A search drone's electronics bay is closed by a removable cover. This part keeps smoke and spray out between the cover and the hull's flat rim.

Datum: centre line, at the rear face of the hood's lip; y runs rearward.

- Hull opening: 47 mm to each side, rear edge at y = 126, rear corners R21.
- The cover has a recess 2 mm deep round the opening. Its outer edge lies 50.6 mm to each side and at y = 129.6, with R24.6 corners. The cover's skirt lands on the rim, drawn down by two hand-tightened screws.
- At y = 0 the lip's end face spans 47.2 to 48.8 mm from the centre line, and a soft seam tape 48.8 to 50.8 mm. Both front corners must be closed against these.
- Pressure inside: up to 1 kPa. Air outside: 100 °C.
- The part stays with the cover when it is lifted off.
- 50 a year.

The seal has to follow a U-shaped rim and close two corners where it meets the hood. Foam sheet suits this: it yields under two hand-tightened screws, and a flat outline can be cut without tooling. It must be closed-cell silicone sponge: polyethylene foam softens in air at 100 °C, and open cells let smoke through. The bond to the cover takes a silicone adhesive, since most others don't hold on silicone.

The sheet is 3 mm thick in a 2 mm recess, so it is squeezed by a third when the skirt lands. The skirt sets the squeeze, not the hand on the screws.

The band is 3.4 mm wide. Its inner edge follows the opening and its outer edge stays 0.2 mm inside the recess, so it drops in and can be bonded to the cover.

Both ends run to y = −1, which is 1 mm too long. When the cover closes they press on the lip and the tape. Ends cut to y = 0 would only touch, and any error in cutting would leave a leak at each corner.

CAD program (build123d, mm):

```python
"""Cover gasket. It stands on the rim at z = 0; the rear face of the hood's lip, the brief's y = 0, is at y = -57 here."""

from build123d import *

SEAM_Y = -62
LIP = 5
GASKET_T = 3
GASKET_W = 3.4
GASKET_BUTT = 1  # the gasket's ends are this much too long, and press on the hood's lip and its tape
HATCH_X, HATCH_Y, HATCH_R = 47, 69, 21


def hatch(front, grow=0):
    """Outline of the opening under the cover."""
    with BuildSketch() as outline:
        with Locations((0, front)):
            Rectangle(2 * (HATCH_X + grow), HATCH_Y + grow - front, align=(Align.CENTER, Align.MIN))
        fillet(outline.vertices().group_by(Axis.Y)[-1], HATCH_R + grow)
    return outline.sketch


with BuildPart() as gasket:
    with BuildSketch():
        add(hatch(SEAM_Y + LIP - GASKET_BUTT, GASKET_W))
        add(hatch(SEAM_Y), mode=Mode.SUBTRACT)
    extrude(amount=GASKET_T)

result = gasket.part
```
